Power control on top of a heater, turned with finger and thumb and read from above. Heights are from the cap's top face.

- It goes on a plastic potentiometer shaft, 6 mm across, with a flat 1.5 mm from its centre. At mid-turn the flat faces right, seen from the front of the heater, and the pointer must face the front. The shaft ends at 9 mm; its flat starts at 2 mm.
- The shaft's 10 mm threaded bush ends at 1 mm, in a 10.5 mm hole that must stay covered.
- Turns 150 degrees each way and must not rub on the cap.
- Pushed on from above without tools, and must not work loose over the years.
- A bought spring ring, 9.5 mm bore and 3 mm wide, may be used.
- No more than 15 mm high. The cap gets warm; flame-retardant material only.
- 100,000 a year.

A push fit in plastic alone relaxes with time, above all on a warm cap. So the grip comes from the steel ring and the plastic only has to follow.

The knob is a PC V0 moulding, 11.4 mm high and 26 mm across the top, widening slightly towards the skirt. The skirt ends 0.6 mm above the cap, so it hides the hole without rubbing. Inside it is hollow with 2 mm walls, which avoids sink marks on most of the visible top. Over the hub the top is 3 mm thick, and a sink mark may show there.

The hub in the middle is 10 mm across and slit by a 1.2 mm gap. The ring squeezes the two halves on the shaft. It sits at 4 to 7 mm, where the hub is just over 10 mm across, so its 9.5 mm bore is stretched by over 0.5 mm. A 9.5 mm hub would stretch it by less than 0.15 mm even with the shaft in, and creep and moulding scatter can use that up. The D-shaped socket is 5.95 mm, a touch smaller than the shaft, and grips its top 5 mm. Below that the bore opens to 6.2 mm and guides the shaft in. The flat drives the knob and sets its position, so the shallow pointer groove in the top always reads true. The hub starts at 2 mm, clear of the threaded bush.

The part in FreeCAD (millimetres):

```python
"""Knob. z = 0 is the top of the cap."""

from math import radians, tan

import FreeCAD as App
import Part
from FreeCAD import Vector

DRAFT = 1
CAP_H = 19
KNOB_D = 26
KNOB_H = 12
BOARD_T = 1.6
BOARD_Z = 1.4
POT_SHAFT = 25
POT_FLAT = 1.5
HUB_D = 10  # stretches the ring's 9.5 bore by over 0.5


def cone(diameter, height, draft=0.5, hanging=False):
    """A drafted boss or core pin; the diameter holds at z = 0."""
    far = diameter / 2 + height * tan(radians(draft))
    if hanging:
        return Part.makeCone(far, diameter / 2, height, Vector(0, 0, -height))
    return Part.makeCone(diameter / 2, far, height)


def rectangle(width, length, z):
    x, y = width / 2, length / 2
    return Part.makePolygon(
        [Vector(-x, -y, z), Vector(x, -y, z), Vector(x, y, z), Vector(-x, y, z), Vector(-x, -y, z)]
    )


socket = BOARD_Z + BOARD_T + POT_SHAFT - CAP_H

# a spring ring squeezes the slit hub
narrowing = 2 * (socket - 2) * tan(radians(DRAFT))
slit = Part.makeLoft(
    [
        rectangle(1.2, HUB_D + 2, 2),
        rectangle(1.2 - narrowing, HUB_D + 2 - narrowing, socket),
    ],
    True,
    True,
)

# for a 6 mm D-shaft
bore = Part.makeCylinder(5.95 / 2, 5, Vector(0, 0, socket - 5))
bore = bore.cut(Part.makeBox(5, 10, 7, Vector(POT_FLAT - 0.02, -5, socket - 6)))

pointer = Part.makeBox(1.2, 6, 0.8, Vector(-0.6, -KNOB_D / 4 - 3, KNOB_H - 0.4))

knob = cone(KNOB_D, KNOB_H - 0.6, 3, hanging=True).translated(Vector(0, 0, KNOB_H))
top_edges = [e for e in knob.Edges if e.BoundBox.ZMin > KNOB_H - 0.1]
knob = knob.makeFillet(2.5, top_edges)
knob = knob.cut(cone(KNOB_D - 4, KNOB_H, 3, hanging=True).translated(Vector(0, 0, KNOB_H - 2)))
knob = knob.fuse(cone(HUB_D, KNOB_H - 3).translated(Vector(0, 0, 2)))
knob = knob.cut(slit)
knob = knob.cut(bore)
knob = knob.cut(cone(6.2, KNOB_H, DRAFT, hanging=True).translated(Vector(0, 0, socket - 5)))
knob = knob.cut(pointer)

result = knob.removeSplitter()
Part.show(result)
```
